The last piece of a robot arm: it houses the final drive and is the tool flange. z = 0 is the joint's seam, the flange face is z = 68, and angles count from the side socket.

- Drive: 70 mm across, seat 19 mm deep, flange and screw heads behind it 66 mm across up to z = 24, electronics 58 mm across up to z = 57, with a lug that reaches 33.2 mm from the axis at z = 47 to 50.5 (-26 to 50°), two plugs to 58.3, whose corners reach 55.3 mm across. Six radial M3 at z = 4.8 (45, 90, 150, 210, 270, 315°), 3 mm pin at z = 3 and 15°, 17 mm band.
- Flange: ISO 9409-1-63-4-M6, screws at 60, 150, 240 and 330°, dowel at 195°. Grippers also centre on its 80 mm outside.
- Contact insert, 7 mm, with a 9 mm keyed collar that ends 2 mm below the face, on the 63 mm circle at 172.5°. Its key is 3.2 mm wide and reaches 6.5 mm from the insert's middle toward the axis.
- Socket: M10 × 0.75 at z = 44, seated 39 mm from the axis on a 12 mm hexagon.

Load: 3 kg held 85 mm beyond the flange, 40 N m at peak. Dirt must stay out. 200 a year.

Nearly every surface here is round about one axis, and the flange must run true to the drive's seat. So I turn it from 6061 bar and mill only the socket's flat, the notch and the holes.

The seat is 70 mm; behind it, past a 67 mm ledge, the room opens to 72 mm, which leaves a 4 mm wall. The end wall is 8 mm thick inside 55 mm, to leave the plugs room, and 10 mm outside, for the screws. If that step's edge were sharp, one plug's corner would overlap it by 0.2 mm sideways and 0.3 mm in height. So the edge has a 1 mm chamfer, which clears the corner by 0.4 mm. The 40 mm recess is 6 mm deep and leaves a 2 mm floor.

To keep dirt out, all tool holes are blind. The M6 threads are 7.5 mm deep and their drill stops 1 mm short of the inside. It must be a flat-bottomed drill, followed by a bottoming tap: the point of a common 118° drill is 1.5 mm long and would break through. In the flange only the contacts' hole goes through, and the insert fills it. Its keyed pocket lets the insert go in one way.

The socket stands on a flat 16 mm wide.

The part in FreeCAD (millimetres):

```python
"""Tool housing. Closed toward the tool: its screw and dowel holes are blind, and the contacts plug theirs."""

import math

import FreeCAD as App
import Part
from FreeCAD import Vector

HAND = 180  # J6 to the tool flange
SEAM_7 = 112

tube = 80  # outside of the links at the joint
band = 17  # width of the green band
bore = 70  # seat of the module in both links
link_screw = 3  # radial screws on each side of the seam, under the band; at 1.3 N m they draw the link onto its seat
link_screw_z = 4.8
link_screw_angles = (45, 90, 150, 210, 270, 315)  # the wide gap leaves a driver room beside the link's tube
spline_z = 8  # seat of the circular spline
spline_w = 6.5

SEAM_GAP = 0.3  # each link stops so far short of the seam
BAND_GROOVE, BAND_ROOM = 1, 0.5  # the groove that two links form for the band: its depth, and the room at each side
LEAD_IN = 0.5
LINK_SCREW_SUNK = 0.25
CLOCK_PIN = 3
CLOCK_ANGLE = 15
CLOCK_NOTCH = (CLOCK_PIN + 0.04, 5)  # width, and depth from the seam
SHIELD_T = 2.5

seat = tube - 2 * BAND_GROOVE  # under the band
shield_z = spline_z + spline_w
motor_z = shield_z + SHIELD_T
collar_z = motor_z + 2

TOOL_LENGTH = HAND - SEAM_7
TOOL_END_T, TOOL_ROOM, TOOL_RIM = 8, 72, (55, 10)  # the end wall is thicker outside this circle, and the step's edge is chamfered to clear a plug's corner
TOOL_CIRCLE, TOOL_SCREW, TOOL_DOWEL, TOOL_RECESS, TOOL_RECESS_DEEP = 63, 6, 6, 40, 6
TOOL_THREAD, TOOL_DOWEL_DEEP = 7.5, 7
TOOL_CLOCK = -75  # the flange's pattern, from the socket
TOOL_SEAMS = ((5, 0.6, 0.4), (13, 1.5, 1))  # the two lines round the flange: from its face, width, depth
TOOL_SOCKET_Z = 44
TOOL_SOCKET_THREAD = 10
TOOL_SOCKET_FACE = (16, 39)
DOWEL_ANGLE, CONTACT_ANGLE, CONTACT_D = -90, -112.5, 7  # on the flange's circle: its one dowel, and the sealed contacts that feed the gripper
CONTACT_COLLAR = (9, 2)
CONTACT_KEY = (3.2, 6.5)
GRIP_BASE_T = 10
PIN_TIGHT = -0.02
PITCH = {2: 0.4, 2.5: 0.45, 3: 0.5, 4: 0.7, 5: 0.8, 6: 1, 8: 1.25, 12: 1.75}
CLEAR = {2: 2.4, 2.5: 2.9, 3: 3.4, 4: 4.5, 5: 5.5, 6: 6.6, 8: 9, 12: 13.5}
SUNK_HEAD = {2.5: (5.6, 1.5), 3: (6.72, 2), 4: (8.96, 2.5)}  # ISO 10642
REAMER_ROOM = 1  # a blind pin hole is drilled so much deeper than it is reamed
X, Y, Z = Vector(1, 0, 0), Vector(0, 1, 0), Vector(0, 0, 1)
DOWN = Vector(0, 0, -1)


def outline(corners):
    """The points of a turned outline, from its corners (diameter, z) or (diameter, z, chamfer)."""
    points, out = [Vector(c[0] / 2, 0, c[1]) for c in corners], []
    for i, (corner, p) in enumerate(zip(corners, points)):
        if len(corner) > 2:
            for k in (i - 1, (i + 1) % len(points)):
                out.append(p + (points[k] - p).normalize() * corner[2])
        else:
            out.append(p)
    return out


def turned(corners):
    """The solid of a turned outline, revolved about z."""
    points = outline(corners)
    return Part.Face(Part.makePolygon(points + points[:1])).revolve(Vector(0, 0, 0), Z, 360)


def ring(inside, outside, z0, z1):
    return [(inside, z0), (outside, z0), (outside, z1), (inside, z1)]


def circle(d, z, angles):
    """Places on a bolt circle."""
    return [App.Placement(Vector(0, 0, 0), App.Rotation(Z, a)) * App.Placement(Vector(d / 2, 0, z), App.Rotation()) for a in angles]


def radial(d, z, angles):
    """Places round a cylinder, their z pointing outward."""
    return [place * App.Placement(Vector(0, 0, 0), App.Rotation(Y, 90)) for place in circle(d, z, angles)]


def reamed(d, depth, tip=0.18):
    """The room of a blind pin hole below its mouth; the drill's point is so many diameters long."""
    drill, end = round(d - 0.2, 1), depth + REAMER_ROOM
    return turned([(0, 1), (d, 1), (d, -depth), (drill, -depth), (drill, -end), (0, -end - tip * drill)])


def countersunk(d, depth):
    """The room of a countersunk screw whose head's top lies at the origin."""
    head, hole = SUNK_HEAD[d][0], CLEAR[d]
    return turned([(0, 1), (head + 0.9, 1), (head + 0.9, 0.45), (hole, (hole - head) / 2), (hole, -depth), (0, -depth)])


def contact_collar():
    """The outline of an insert's collar with its key."""
    wide, reach = CONTACT_KEY
    r, half, fillet = CONTACT_COLLAR[0] / 2, wide / 2, 0.5
    x = -math.sqrt((r + fillet) ** 2 - (half + fillet) ** 2)
    centre = Vector(x, half + fillet, 0)
    on_collar, on_key = centre * (r / (r + fillet)), Vector(x, half, 0)
    middle = centre + (on_collar + on_key - centre * 2).normalize() * fillet
    key_end = Vector(half - reach, half, 0)

    def across(p):
        return Vector(p.x, -p.y, 0)

    edges = [
        Part.Arc(on_collar, Vector(r, 0, 0), across(on_collar)),
        Part.Arc(across(on_collar), across(middle), across(on_key)),
        Part.LineSegment(across(on_key), across(key_end)),
        Part.Arc(across(key_end), Vector(-reach, 0, 0), key_end),
        Part.LineSegment(key_end, on_key),
        Part.Arc(on_key, middle, on_collar),
    ]
    return Part.Face(Part.Wire([e.toShape() for e in edges]))


def contact_seat():
    """The room of an insert, down from the face on which the two meet."""
    hole = Part.makeCylinder((CONTACT_D + PIN_TIGHT) / 2, GRIP_BASE_T + 1, Vector(0, 0, 0), DOWN)
    return hole.fuse(contact_collar().extrude(DOWN * CONTACT_COLLAR[1])).removeSplitter()


def clock_notch():
    """The room of the notch in a mouth."""
    wide, deep = CLOCK_NOTCH
    notch = Part.makeBox(tube / 2 - bore / 2 + 2, wide, deep, Vector(bore / 2 - 1, -wide / 2, 0))
    return notch.rotated(Vector(0, 0, 0), Z, CLOCK_ANGLE)


FOOT_ANGLES = (45, 135, 225, 315)


def tool_housing_outline():
    deep, clear = collar_z, bore - 3  # depth of the module's seat, and the bore behind it that clears the spline's screws
    step, end, (inside, thick) = band / 2 + BAND_ROOM, TOOL_LENGTH - TOOL_END_T, TOOL_RIM
    return [(0, end), (inside, end), (inside, TOOL_LENGTH - thick, 1), (TOOL_ROOM, TOOL_LENGTH - thick), (TOOL_ROOM, deep + 5), (clear, deep + 5), (clear, deep), (bore, deep), (bore, SEAM_GAP, LEAD_IN), (seat, SEAM_GAP), (seat, step),
            (tube, step), (tube, TOOL_LENGTH, 1), (TOOL_RECESS, TOOL_LENGTH, LEAD_IN), (TOOL_RECESS, TOOL_LENGTH - TOOL_RECESS_DEEP), (0, TOOL_LENGTH - TOOL_RECESS_DEEP)]


TOOL_FACE = App.Placement(Vector(0, 0, TOOL_LENGTH), App.Rotation(Z, TOOL_CLOCK))


def on_flange(shape, angle):
    """The shape at its place on the flange's circle; its x points outward."""
    return shape.transformed((TOOL_FACE * circle(TOOL_CIRCLE, 0, [angle])[0]).toMatrix())


housing = turned(tool_housing_outline()).rotated(Vector(0, 0, 0), Z, CLOCK_ANGLE)
for below, wide, deep in TOOL_SEAMS:
    housing = housing.cut(turned(ring(tube - 2 * deep, tube + 1, TOOL_LENGTH - below - wide, TOOL_LENGTH - below)))

screw = countersunk(link_screw, 6)
for place in radial(seat - 2 * LINK_SCREW_SUNK, link_screw_z, link_screw_angles):
    housing = housing.cut(screw.transformed(place.toMatrix()))
housing = housing.cut(clock_notch())

thread = Part.makeCylinder(TOOL_SCREW / 2, TOOL_THREAD, Vector(0, 0, 0), DOWN)
core = Part.makeCylinder((TOOL_SCREW - PITCH[TOOL_SCREW]) / 2, TOOL_THREAD + 1.5 * PITCH[TOOL_SCREW], Vector(0, 0, 0), DOWN)
for angle in FOOT_ANGLES:
    housing = housing.cut(on_flange(thread, angle))
    housing = housing.cut(on_flange(core, angle))
housing = housing.cut(on_flange(reamed(TOOL_DOWEL, TOOL_DOWEL_DEEP), DOWEL_ANGLE))
housing = housing.cut(on_flange(contact_seat(), CONTACT_ANGLE))

wide, face_x = TOOL_SOCKET_FACE
housing = housing.cut(Part.makeBox(2, tube, wide, Vector(face_x, -tube / 2, TOOL_SOCKET_Z - wide / 2)))
housing = housing.cut(Part.makeCylinder(TOOL_SOCKET_THREAD / 2, 6, Vector(face_x, 0, TOOL_SOCKET_Z), X * -1))

result = housing.removeSplitter()
Part.show(result)
```
